Design the end plate of a robot's wrist, between its force sensor and whatever tool is bolted on. Datum: the sensor's face and the last axis; the tool's face lies at 8.6 mm.

Tool side, to ISO 9409-1-50-4-M6: 63 mm outside, 31.5 mm centring recess, four M6 on a 50 mm circle at 45°, a 6 H7 pin hole on the same circle at 90°.

Sensor side: a centring ring 20 mm across and 2.4 mm high, eight M3 threads on a 42 mm circle starting at 22.5°, and a radial slot at 0°, 21 mm out, for a 3 mm dowel that this plate holds.

Wires pass through the middle. The tool weighs up to 5 kg, and the last joint gives 28 N m at peak. Tools are changed often. 25 a year.

Both faces must be centred on one axis, so the plate is turned, then drilled, tapped and reamed. Frequent tool changes wear M6 threads in soft aluminium. 7075-T6 is the strongest of the common grades, and the threads run through the full 8.6 mm.

The two sets of screws share one ring of metal. The M3 screws come from the tool side, with heads sunk 3.6 mm, so the face stays flat. Under each head 5 mm remains. Their counterbores pass the M6 holes and the pin hole with 3.5 mm between. At 28 N m each M3 screw carries 28 / 0.021 / 8 = 167 N.

The tool's recess is 6 mm deep, which leaves a 2.6 mm web. A 20 mm bore in that web fits the sensor's 2.4 mm ring, which therefore stops just short of the recess, and the wires pass inside it.

The dowel hole is 0.02 mm under size for a press fit. The plate is left bare, so the fits keep their size.

The part in CadQuery (millimetres):

```python
"""Tool flange. ISO 9409-1-50-4-M6."""

import cadquery as cq

LEAD_IN = 0.5
DOWEL_FIT = 0.02  # off the diameter of a reamed hole
CLEARANCE = {3: 3.4, 4: 4.5, 5: 5.5, 6: 6.6, 8: 9, 10: 11, 12: 13.5}
CAP_HEAD = {3: 5.5, 4: 7, 5: 8.5, 6: 10, 8: 13, 10: 16, 12: 18}
TOOL_LINK = 99.6
NECK_Z = 45
TOOL_L = TOOL_LINK - NECK_Z
TOOL_BULKHEAD = (30, 35)
SENSOR_T = 11
SENSOR_CIRCLE = 42
SENSOR_SCREWS = 8
SENSOR_PILOT_R, SENSOR_DOWEL = 10, (SENSOR_CIRCLE / 2, 0)
FLANGE_D, FLANGE_CIRCLE, FLANGE_RECESS, FLANGE_PIN_HOLE = 63, 50, 31.5, 6.01  # ISO 9409-1-50-4-M6, pin hole 6 H7
FLANGE_T = TOOL_L - TOOL_BULKHEAD[1] - SENSOR_T

flange = (
    cq.Workplane("XY")
    .circle(FLANGE_D / 2)
    .circle(SENSOR_PILOT_R)
    .extrude(FLANGE_T)
    .faces(">Z")
    .workplane(origin=(0, 0, FLANGE_T))
    .circle(FLANGE_RECESS / 2)
    .cutBlind(-6)
)
flange = flange.faces(">Z").edges().chamfer(LEAD_IN)
flange = flange.faces("<Z").edges(cq.selectors.RadiusNthSelector(0)).chamfer(0.3)

flange = (
    flange.faces(">Z")
    .workplane(origin=(0, 0, FLANGE_T))
    .tag("top")
    .polarArray(FLANGE_CIRCLE / 2, 45, 360, 4)
    .hole(6)
    .workplaneFromTagged("top")
    .pushPoints([(0, FLANGE_CIRCLE / 2)])
    .hole(FLANGE_PIN_HOLE)
    .workplaneFromTagged("top")
    .pushPoints([SENSOR_DOWEL])
    .hole(3 - DOWEL_FIT)
    .workplaneFromTagged("top")
    .polarArray(SENSOR_CIRCLE / 2, 180 / SENSOR_SCREWS, 360, SENSOR_SCREWS)
    .cboreHole(CLEARANCE[3], CAP_HEAD[3] + 1, 3.6)
)

result = flange
```
